- Carries the right-hand pivot of a stove's lid on the stove's rear wall, and stops the lid when open.
- All sizes are from the pivot axis, which runs left to right.
- The wall is enamelled sheet steel. Its face is 9 mm in front of the axis and is flat from 68 mm below it to 2 mm below.
- The pivot is a screw with an M4 thread, whose 6 mm shoulder bears on the bracket's outboard side.
- The lid's hinge leaf, 1.5 mm thick, turns on that shoulder, 2.5 mm outboard between middles. With the lid open at 100° the leaf's tail has an upright edge 7.5 mm in front of the axis, reaching 15 mm below it. The tail must land there.
- Worst load: the open lid is pushed back, with 190 N rearward on the pivot and 190 N forward from the tail.
- Cooking heat and damp; 60,000 a year.

Two faces matter here, one for the pivot and one for the stop, and a single bend gives both. The bracket is blanked from 1.52 mm DC01, bent, spot welded to the wall and enamelled with it.

The flange is 44 mm long and reaches 16 mm outboard, between the wall and the leaf's tail. Lying on the wall, its rear face is 9 − 1.52 = 7.5 mm in front of the pivot, exactly where the tail arrives. The tail therefore presses the flange against the wall, and no separate stop is needed.

The upright ear reaches 6.5 mm behind and above the pivot. From there it runs down the whole flange, getting narrower, which spreads the rearward pull over the welds. Its hole is 4.6 mm, so the M4 thread still passes after enamelling. A small relief beside the bend's upper end keeps the bend from tearing into the ear.

CAD program (OpenSCAD, mm):

```openscad
// Right bracket.

$fn = 96;

PIVOT_BACK = 9;
HINGE_T = 1.52;
HINGE_BEND = 0.8;
EYE_R = 6.5;
EAR_HOLE = 4.6;
BRACKET_SPAN = [-47, -3];
BRACKET_FLANGE = 16;

eps = 0.01;

// Points of an arc, both ends included.
function arc(centre, radius, start, sweep) =
    let (steps = max(1, ceil($fn * abs(sweep) / 360)))
    [for (i = [0 : steps])
        let (a = start + sweep * i / steps)
        centre + radius * [cos(a), sin(a)]];

// The arc that rounds corner p between its neighbours a and b.
function rounded_corner(a, p, b, radius) =
    let (
        u = (a - p) / norm(a - p),
        v = (b - p) / norm(b - p),
        half = acos(u * v) / 2,
        centre = p + (u + v) / norm(u + v) * radius / sin(half),
        first = p + u * radius / tan(half) - centre
    )
    arc(centre, radius, atan2(first[1], first[0]), sign(cross(v, u)) * (180 - 2 * half));

// A polygon; a third number rounds that corner.
module profile(points) {
    n = len(points);
    corners = [for (p = points) [p[0], p[1]]];
    polygon([
        for (i = [0 : n - 1])
            each points[i][2] > 0
                ? rounded_corner(corners[(i + n - 1) % n], corners[i], corners[(i + 1) % n], points[i][2])
                : [corners[i]]
    ]);
}

// Outline (up, forward, radius).
function bracket_blank() =
    let (
        low = BRACKET_SPAN[0],
        high = BRACKET_SPAN[1],
        root = PIVOT_BACK - HINGE_BEND - HINGE_T,
        relief = root - HINGE_T
    )
    [
        [low, root, 0],
        [low, 2, 2],
        [-EYE_R, -EYE_R, 15],
        [EYE_R, -EYE_R, 6],
        [EYE_R, relief, 4],
        [high, relief, 0.8],
        [high, root, 0]
    ];

// A plate about z = 0 with the pivot at the origin; a flange is bent toward +z between the outline's ends.
module hinge_plate(points, hole, flange) {
    start = points[0][0];
    root = points[0][1];
    end = points[len(points) - 1][0];
    r = HINGE_BEND + HINGE_T / 2;
    inner = HINGE_BEND;
    outer = HINGE_BEND + HINGE_T;

    linear_extrude(height = HINGE_T, center = true)
        difference() {
            profile(points);
            circle(d = hole);
        }

    // bend
    translate([start, 0, 0])
        rotate([90, 0, 90])
            linear_extrude(height = end - start)
                polygon(concat(
                    [[root - eps, -HINGE_T / 2]],
                    arc([root, r], outer, -90, 90),
                    [[root + outer, flange], [root + inner, flange]],
                    arc([root, r], inner, 0, -90),
                    [[root - eps, HINGE_T / 2]]
                ));
}

hinge_plate(bracket_blank(), EAR_HOLE, BRACKET_FLANGE);
```
